The moving lower jaw of a life-size robot head, opening 12 degrees as it speaks. Origin: middle of the hinge axis; x across, y to the back, z up.

- Hinge: 4 mm pins in the skull's walls, whose inner faces are at x ±50.
- Drive: on the robot's right (minus x) a nut moves up and down on a screw 26 mm behind the hinge. Its slot for a 4 mm pin runs along y, from 18 to 34 mm behind the hinge. Its flat face is at x -43.7, and the jaw must keep it from turning, against up to 1 N m. It pushes with up to 82 N.
- Face: its lower lip line is 28 mm below the hinge, where the head is about 120 mm wide and reaches y -66. The chin continues this outline to 76 mm below.
- Neck: its moving parts fill a cone about a vertical axis at y 32, 170 mm across at z -78 and 100 mm at z -38, counting the open jaw.

Indoors, 60 a year.

A visible chin and a working lever in one piece save a joint, and powder printing in PA12 allows both. The skin is 2.5 mm thick and ends 1.2 mm below the upper face, so the mouth shows as a fine line.

Two arms, 5.7 mm thick, rise inside the cheeks to the hinge, 0.3 mm from the skull's walls. Solid blocks tie their feet to the skin. The right arm carries a lever to the back, 9 mm high, with a short 4 mm pin for the nut's slot, 29 mm behind the hinge. At stall 82 N bends it with 1.9 N m beside the hinge boss. Over a section modulus of 77 mm³ that is 25 MPa, about half of what the nylon bears. The lever's inner side lies 0.3 mm from the nut's flat and keeps the nut from turning; the skull's wall, 0.3 mm beyond the lever, takes the push.

The underside is cut open on two cones, from 174 mm wide below to about 105 mm at the lip, which leaves at least 1.5 mm round the neck's moving parts.

CAD program (build123d, mm):

```python
"""Jaw, drawn where it stands in the robot: z is the height above the floor, and the hinge axis lies at y -22, z 1668."""

import functools
import math
from collections import namedtuple
from build123d import *
from build123d import SkipClean

UP = (0, 0, 1)
BACK = (0, 1, 0)
LEFT = (1, 0, 0)
HEIGHT = 1800
NECK_Y = 10
JAW_Y, JAW_Z = -22, 1668
WALL = 2.5
HEAD = [(1592, -7, 7, -74, -62, 2, 2), (1595, -19, 19, -81, -48, 2.1, 2), (1604, -32, 32, -85, -22, 2.2, 2), (1620, -47, 47, -84, 18, 2.2, 2), (1640, -60, 60, -84, 62, 2.2, 2.1), (1660, -66, 66, -84, 86, 2.4, 2.2),
        (1685, -69, 69, -83, 99, 2.7, 2.2), (1712, -71, 71, -83, 104, 2.8, 2.2), (1735, -71, 71, -84, 104, 2.6, 2.2), (1760, -64, 64, -76, 94, 2.3, 2.1), (1780, -50, 50, -57, 74, 2.1, 2), (1793, -31, 31, -31, 48, 2, 2),
        (1798.5, -14, 14, -9, 27, 2, 2), (HEIGHT, -4, 4, 4, 14, 2, 2)]
FACE_SWELLS = [(0, 1678, 9, 9, 15), (0, 1692, 7.5, 13, 11), (0, 1710, 7, 14, 4), (12, 1673, 6, 6, 6), (30, 1711, 16, 10, -5), (30, 1728, 22, 7, 3), (44, 1686, 16, 14, 4),
               (0, 1645, 19, 5, 6), (0, 1634, 16, 5, 6), (0, 1656, 18, 10, 3), (0, 1623, 18, 5, -2), (0, 1607, 16, 10, 3)]  # nose, eye sockets, brows, cheeks, lips, chin
PLAY = 0.3  # beside and round printed pieces that move
Servo = namedtuple("Servo", "name length width ears ear_t pitch_x pitch_y hole up down near boss boss_h outlet spline splines seat horn web screw screw_l fix fix_l torque speed")
Horn = namedtuple("Horn", "d t hub cap circle screw screw_l")  # the stock disc with four holes on a circle
STANDARD = Servo("Standard", 40.4, 20, 54.5, 2.5, 49.5, 10, 4.4, 10, 26.7, 10.1, 13, 1.6, (2.3, 5.4, 3.6), 5.9, 25, 15.5, Horn(20, 1.5, 8.6, 1, 13, 2.2, 6.5), 3, 3, 8, 2.9, 9.5, 1.0, 350)
Piston = namedtuple("Piston", "name servo major minor lead starts foot top sleeve sleeve_d nut pin")
JAW_PISTON = Piston("Jaw", STANDARD, 11, 8.6, 42, 4, 21, 39, 0, 15, 12, 4)
MOUTH_Z = 1639.6
THROAT_R = 56
CHIN_RELIEF_Z, CHIN_RELIEF = 1590, (174, 104, 40)  # the cone that opens the underside of the chin: both diameters, height
JAW_ARM = (44, 49.7)
JAW_PIN_Y = 7
CUT = Mode.SUBTRACT
FAR = 2000


def sin(degrees):
    return math.sin(math.radians(degrees))


def cos(degrees):
    return math.cos(math.radians(degrees))


def frame(origin, z=UP, x=None):
    """A place with its z axis, and if it matters its x axis, along the given ways."""
    return Location(Plane(origin, x_dir=x, z_dir=z))


def box(x, y, z):
    """A box between two values on each axis."""
    (x0, x1), (y0, y1), (z0, z1) = sorted(x), sorted(y), sorted(z)
    return Solid.make_box(x1 - x0, y1 - y0, z1 - z0, Plane((x0, y0, z0)))


def rod(start, way, d, length):
    return Solid.make_cylinder(d / 2, length, Plane(start, z_dir=way))


def cone(start, way, d0, d1, length):
    return Solid.make_cone(d0 / 2, d1 / 2, length, Plane(start, z_dir=way))


def stub(start, way, d, length, lead=0.6):
    """A spigot with a lead-in chamfer at its end."""
    solid = Solid.make_cylinder(d / 2, length)
    return solid.chamfer(lead, None, [solid.edges().sort_by(Axis.Z)[-1]]).moved(frame(start, way))


def slab(axis, span, corners, radius=0):
    """A polygon with rounded corners, drawn across the axis "x" (in y, z), "y" (in x, z) or "z" (in x, y) and extruded over the span."""
    low, high = sorted(span)
    point = {"x": lambda u, v: (low, u, v), "y": lambda u, v: (u, low, v), "z": lambda u, v: (u, v, low)}[axis]
    face = Face(Wire.make_polygon([point(*c) for c in corners]))
    face = face.fillet_2d(radius, face.vertices()) if radius else face
    return Solid.extrude(face, Vector({"x": LEFT, "y": BACK, "z": UP}[axis]) * (high - low))


def pad(axis, span, u, v, radius):
    """A rectangle with rounded corners, extruded like a slab."""
    return slab(axis, span, [(u[0], v[0]), (u[1], v[0]), (u[1], v[1]), (u[0], v[1])], radius)


def grow(*solids):
    add(list(solids), clean=False)


def cut(*solids):
    add(list(solids), mode=CUT, clean=False)


def sculpted(make):
    """For pieces that are cut from a skin: their faces stay as the cuts leave them."""
    @functools.cache
    @functools.wraps(make)
    def made(*sizes):
        merging, SkipClean.clean = SkipClean.clean, False
        piece = make(*sizes)
        SkipClean.clean = merging
        return piece
    return made


def span(x=(-FAR, FAR), y=(-FAR, FAR), z=(-FAR, FAR)):
    return box(x, y, z)


def even(rows, count):
    """Rows at even steps, on curves that pass through the given ones and never overshoot them."""
    steps = [math.hypot(b[0] - a[0], max(abs(v - u) for u, v in zip(a[1:5], b[1:5]))) for a, b in zip(rows, rows[1:])]
    rates = [[(v - u) / h for u, v in zip(a, b)] for a, b, h in zip(rows, rows[1:], steps)]
    slopes = [rates[0], *([2 * p * q / (p + q) if p * q > 0 else 0 for p, q in zip(a, b)] for a, b in zip(rates, rates[1:])), rates[-1]]
    out = []
    for i in range(count):
        s, k = i * sum(steps) / (count - 1), 0
        while k < len(steps) - 1 and s > steps[k]:
            s, k = s - steps[k], k + 1
        t, h = s / steps[k], steps[k]
        out.append([(1 + 2 * t) * (1 - t) ** 2 * a + t * (1 - t) ** 2 * h * p + t * t * (3 - 2 * t) * b + t * t * (t - 1) * h * q for a, b, p, q in zip(rows[k], rows[k + 1], slopes[k], slopes[k + 1])])
    return out


def swell_at(swells, x, z):
    return sum(rise * math.exp(-((u - sx) / wide) ** 2 - ((z - sz) / high) ** 2) for sx, sz, wide, high, rise in swells for u in ((x, -x) if sx else (x,)))


def ring(row, points, swells=(), crowd=0.0, mid=None, seam=180):
    """Points round one section, from the seam (degrees from the front); crowd draws them toward the front."""
    z, x0, x1, y0, y1, n_front, n_back = row
    middle, out = mid(z) if mid else (y0 + y1) / 2, []
    for k in range(points):
        turn = seam + 360 * k / points
        turn -= math.degrees(crowd * sin(turn))
        c, s = cos(turn), sin(turn)
        n, depth = (n_front, middle - y0) if c > 0 else (n_back, y1 - middle)
        r = (abs(c) ** n + abs(s) ** n) ** (-1 / n)
        x = (x0 + x1) / 2 + (x1 - x0) / 2 * r * s
        out.append(Vector(x, middle - depth * r * c - swell_at(swells, x, z) * min(1, 2 * max(c, 0)) ** 2, z))
    return out


def skin(rows, wall=0.0, sections=16, points=32, **look):
    """A smooth solid lofted along z through the rows; with wall, the room inside it."""
    grid = [ring(row, points, **look) for row in even(rows, sections)]
    if wall:
        inward = lambda i, k: (grid[min(i + 1, sections - 1)][k] - grid[max(i - 1, 0)][k]).cross(grid[i][(k + 1) % points] - grid[i][k - 1]).normalized()
        grid = [[p + inward(i, k) * wall for k, p in enumerate(line)] for i, line in enumerate(grid)]
        for i in (0, -1):
            level = sum(p.Z for p in grid[i]) / points
            grid[i] = [Vector(p.X, p.Y, level) for p in grid[i]]
    return Solid.make_loft([Wire([Edge.make_spline(line, periodic=True, parameters=list(range(points + 1)))]) for line in grid])


@functools.cache
def head_skin(wall=0.0):
    return skin(HEAD, wall, 72, 60, swells=FACE_SWELLS, crowd=0.68)


def twins(*solids):
    return [t for s in solids for t in (s, s.mirror(Plane.YZ))]


@sculpted
def make_jaw():
    x0, x1 = JAW_ARM
    with BuildPart() as jaw:
        grow(head_skin() & span(y=(-FAR, -20), z=(0, MOUTH_Z - 0.6)))
        cut(head_skin(WALL).cut(*twins(box((x0 + 1, 70), (-36, -26), (1626, 1650)))))
        cut(cone((0, NECK_Y, 1585), UP, 2 * THROAT_R + 36, 2 * THROAT_R - 12, 60))  # clear of the neck's pistons
        cut(cone((0, NECK_Y, CHIN_RELIEF_Z), UP, *CHIN_RELIEF))  # and of their sleeves, when the head is bowed with the mouth open
        grow(*twins(slab("x", JAW_ARM, [(-35, 1634), (-27, 1634), (JAW_Y + 5, JAW_Z - 1), (JAW_Y - 5, JAW_Z + 1)]), rod((x0, JAW_Y, JAW_Z), LEFT, 11, x1 - x0)))
        grow(pad("x", (-x1, -x0), (JAW_Y, JAW_PIN_Y + 5), (JAW_Z - 4.5, JAW_Z + 4.5), 2), stub((-x0, JAW_PIN_Y, JAW_Z), LEFT, JAW_PISTON.pin, 3, 0.4))  # lever and pin for the nut
        cut(rod((-60, JAW_Y, JAW_Z), LEFT, 4 + PLAY, 120))
    return jaw.part


result = make_jaw()
```
